On a robot's carriage, a servo motor stands upright beside a gearbox and drives it by a 15 mm toothed belt over 40-tooth, 5 mm pitch pulleys; this part carries the motor, encloses the belt and lets it be tensioned. With the gearbox axis on the mounting plate as datum, x toward the motor, the motor axis is at (170, 0), with a 100 mm square flange, 95 mm pilot, four M6 on a 115 circle and a 37 mm shaft, and the plate has M6 threads at x 73 and 248, y −86 and 56. On top sit the motor's pressurised housing, with M5 screws on a 136 × 158 rectangle about (162, −15) round a 138 × 160 opening with corners of 29 mm radius, and a lid with M4 screws at (−43, 0) and (40, ±43); belt pull is about 300 N, solvent mist is about, and 200 are needed a year.

A deep pocket, a flat top and ears in one piece call for a casting, and 200 a year call for sand. A356 keeps the moving carriage light.

The case is 38 mm high, so the 37 mm motor shaft ends 1 mm above the mounting plate. The belt's pocket is 28 mm deep, drawn from below. A window over the gearbox pulley lets the fitter lay the belt on and feel its tension.

To tension it, the whole case slides. Four slots 13.6 mm long let it move 5 mm toward the gearbox and 2 mm away. They lie in ears outside the motor's housing, so no slot opens into the pressurised room. An O-ring groove runs round that room inside the M5 screws, and a recess round the motor's pilot takes another ring.

Top and bottom are faced. A drilled passage from the side takes a breather for the belt's room.

The part in CadQuery (millimetres):

```python
"""Belt case. The gearbox axis stands at x = -266, y = -355, and z = 0 lies on the mounting plate."""

import math
import cadquery as cq

PITCH = {3: 0.5, 4: 0.7, 5: 0.8, 6: 1, 8: 1.25, 10: 1.5, 12: 1.75, 16: 2, 24: 3}
CLEARANCE = {3: 3.4, 4: 4.5, 5: 5.5, 6: 6.6, 8: 9, 10: 11, 12: 13.5, 16: 18}
LEAD_IN = 0.5
STOCK = 3  # on machined faces of castings
DRAFT = 1.5
GASKET_LAND = 3
O_RING_GROOVE = (2.7, 1.5)
FACE_RING_DEPTH = 1.15
DRILL_POINT = 140

SERVO_1500 = dict(pilot=95, pcd=115, m=6)
SERVO_PILOT = 3
RACK_MODULE = 3
RACK_X = -200
TRACK_PINION = dict(module=RACK_MODULE, teeth=44, bore=25, width=22, length=36, hub=50)
GEARBOX_X = RACK_X - RACK_MODULE * TRACK_PINION["teeth"] / 2
TRACK_BELT_SPAN = 170
TRACK_MOTOR_X, TRACK_MOTOR_Y = GEARBOX_X + TRACK_BELT_SPAN, -355
CASE = dict(w=148, d=170, h=200, r=34, wall=5, flange=8)
CASE_X, CASE_Y = -104, -370


def grown(size, by):
    """A rectangle (width, height, corner radius), larger by so much all round."""
    return size[0] + 2 * by, size[1] + 2 * by, size[2] + by


CASE_WINDOW = grown((CASE["w"], CASE["d"], CASE["r"]), -CASE["wall"])
CASE_FLANGE = (CASE["w"] + 4, CASE["d"] + 4, 8)
CASE_SCREWS = (136, 158)
BELT_CASE_H, BELT_CASE_NOSE = 38, (200, 96, 48)
BELT_ROOM_H, BELT_ROOM = 28, (TRACK_BELT_SPAN + 74, 74, 37)
BELT_WINDOW = (112, 78, 39)  # over the gearbox's pulley: the belt is laid on and its tension felt through it
BELT_LID_SCREWS = [(GEARBOX_X + x, TRACK_MOTOR_Y + y) for x, y in ((-43, 0), (40, -43), (40, 43))]
BELT_SLACK, BELT_TAKE_UP = 5, 2  # the case slides so far toward the gearbox, and away from it
BELT_CASE_LUG = (204, 28, 5)
BELT_CASE_SLOT = (BELT_SLACK + BELT_TAKE_UP + CLEARANCE[6], CLEARANCE[6])
BELT_CASE_SLOTS = (175, 142)  # outside the motor case, whose floor has no through hole but the motor's
BELT_CASE_SEAT = [(SERVO_1500["pilot"] + 3.6, FACE_RING_DEPTH), (SERVO_1500["pilot"], SERVO_PILOT + 1), (70, 12)]  # (diameter, depth), widest first


def rounded(width, height, radius):
    return cq.Sketch().rect(width, height).vertices().fillet(radius)


def turned(profile):
    """Revolves a profile (r, z) about z."""
    return cq.Workplane("XZ").polyline(profile).close().revolve(360, (0, 0, 0), (0, 1, 0))


def tapped(m, depth, pitch=None, drilled=None, sink=None):
    """The cutter of a blind tapped hole, its mouth at the origin; sink is a counterbore (diameter, depth)."""
    pitch = pitch or PITCH[m]
    drilled = drilled or depth + 2 * pitch
    r = round(m - pitch, 1) / 2
    point = r / math.tan(math.radians(DRILL_POINT / 2))
    mouth = [(sink[0] / 2, 0), (sink[0] / 2, -sink[1]), (m / 2, -sink[1])] if sink else [(m / 2, 0)]
    return turned([(0, 0), *mouth, (m / 2, -depth), (r, -depth), (r, -drilled), (0, -drilled - point)]).val()


def drill(places, cutter):
    return places.eachpoint(lambda loc: cutter.moved(loc), True)


def over_gearbox(slot, z):
    """The middle of a slot along the belt whose first end is round about the gearbox."""
    return GEARBOX_X + slot[0] / 2 - slot[2], TRACK_MOTOR_Y, z


def belt_case_casting():
    """Its walls are drawn from the top, its belt pocket and its window from below."""
    top = BELT_CASE_H + STOCK
    height = top + STOCK
    body = (
        cq.Workplane("XY", origin=(CASE_X, CASE_Y, top))
        .placeSketch(rounded(*grown(CASE_FLANGE, 1)))
        .extrude(-height, taper=DRAFT)
    )
    nose = (
        cq.Workplane("XY", origin=over_gearbox(BELT_CASE_NOSE, top))
        .slot2D(*BELT_CASE_NOSE[:2])
        .extrude(-height, taper=DRAFT)
    )
    body = body.union(nose)
    for side in (-1, 1):
        lug = (
            cq.Workplane("XY", origin=(CASE_X, CASE_Y + side * BELT_CASE_SLOTS[1] / 2, top))
            .placeSketch(rounded(*BELT_CASE_LUG))
            .extrude(-height, taper=DRAFT)
        )
        body = body.union(lug)
    room = (
        cq.Workplane("XY", origin=over_gearbox(BELT_ROOM, -STOCK))
        .slot2D(*BELT_ROOM[:2])
        .extrude(BELT_ROOM_H + STOCK, taper=2)
    )
    window = (
        cq.Workplane("XY", origin=over_gearbox(BELT_WINDOW, -STOCK))
        .slot2D(*BELT_WINDOW[:2])
        .extrude(height, taper=2)
    )
    return body.cut(room).cut(window)


def gasket_groove(window):
    """Round an opening and inside its cover's screws, which clamp metal on metal."""
    width, depth = O_RING_GROOVE
    outer = cq.Workplane("XY").placeSketch(rounded(*grown(window, GASKET_LAND + width))).extrude(-depth)
    inner = cq.Workplane("XY").placeSketch(rounded(*grown(window, GASKET_LAND))).extrude(-depth)
    return outer.cut(inner)


def bore(steps):
    """The cutter of a stepped seat, with a lead-in on each step."""
    profile, top = [(0, 0)], 0
    for d, depth in steps:
        profile += [(d / 2 + LEAD_IN, -top), (d / 2, -top - LEAD_IN), (d / 2, -depth)]
        top = depth
    return turned([*profile, (0, -top)])


# Machined bottom and top faces
part = belt_case_casting().intersect(
    cq.Workplane("XY", origin=(CASE_X, CASE_Y, 0)).box(600, 600, BELT_CASE_H, centered=(True, True, False))
)

slots = (
    cq.Workplane("XY", origin=(CASE_X, CASE_Y, 0))
    .rarray(*BELT_CASE_SLOTS, 2, 2)
    .slot2D(*BELT_CASE_SLOT)
    .extrude(BELT_CASE_H)
)
part = part.cut(slots)
part = part.cut(bore(BELT_CASE_SEAT).translate((TRACK_MOTOR_X, TRACK_MOTOR_Y, BELT_CASE_H)))
part = part.cut(gasket_groove(CASE_WINDOW).translate((CASE_X, CASE_Y, BELT_CASE_H)))

motor = cq.Workplane("XY", origin=(TRACK_MOTOR_X, TRACK_MOTOR_Y, BELT_CASE_H)).polarArray(SERVO_1500["pcd"] / 2, 45, 360, 4)
case = cq.Workplane("XY", origin=(CASE_X, CASE_Y, BELT_CASE_H)).rarray(*CASE_SCREWS, 2, 2)
lid = cq.Workplane("XY", origin=(0, 0, BELT_CASE_H)).pushPoints(BELT_LID_SCREWS)
breather = cq.Workplane("XZ", origin=(TRACK_MOTOR_X, CASE_Y - CASE_FLANGE[1] / 2 - 1, BELT_CASE_H / 2)).pushPoints([(0, 0)])

part = part.cut(drill(motor, tapped(SERVO_1500["m"], 12)))
part = part.cut(drill(case, tapped(5, 13)))
part = part.cut(drill(lid, tapped(4, 10)))
part = part.cut(drill(breather, tapped(10, 12, pitch=1, drilled=68, sink=(20, 2.5))))

result = part
```
